A drawer-like battery box, open at the top, needs its two ends closed; the rest of it is a folded steel channel 380 mm wide and 328 mm high outside, with 6 mm outside radii at the floor. Each end also hangs the box on a telescopic slide with three M6 threads 140 mm apart, the middle one on the box's centre line and all 120 mm above its underside, and carries a welded pad for the battery clamp between 250 and 267 mm up. The load is about 0.8 kN an end with the box drawn right out, in a dry hall with some acid mist, and 120 ends are needed a year.

The end is a flat blank with the channel's own outline, 380 x 328 mm. Its lower corners have the same 6 mm radius, so the weld follows one even edge from rim to rim.

Three 6.6 mm holes at 120 mm height take the slide's screws from inside. They share 0.8 kN, under 300 N each, which 3 mm sheet bears easily. The clamp pad is welded on well above them, so the screws stay reachable before the batteries go in.

DC01 sheet is laser-cut with its holes and needs no bend. Paint goes on after welding, to cover the seams against acid.

The part in CadQuery (millimetres):

```python
"""Battery box end."""

import cadquery as cq

SHEET_T = 3  # of the end, and of the channel that it closes
BOX_H = 328
BOX_W = 380
SLIDE_Z = 120
SLIDE_PITCH = 140
SLIDE_HOLES = [(k * SLIDE_PITCH, 0) for k in (-1, 0, 1)]
CLEAR = {3: 3.4, 4: 4.5, 5: 5.5, 6: 6.6, 8: 9, 10: 11, 12: 13.5, 16: 17.5, 20: 22}  # clearance holes, ISO 273


def end_wall(width, height, *holes):
    """It closes the end of a folded U."""
    wall = (
        cq.Workplane("XY")
        .box(width, height, SHEET_T, centered=(True, False, False))
        .edges("|Z and <Y")
        .fillet(2 * SHEET_T)
    )
    for d, points in holes:
        wall = wall.cut(cq.Workplane("XY").pushPoints(points).circle(d / 2).extrude(SHEET_T))
    return wall


result = end_wall(BOX_W, BOX_H, (CLEAR[6], [(x, y + SLIDE_Z) for x, y in SLIDE_HOLES]))
```
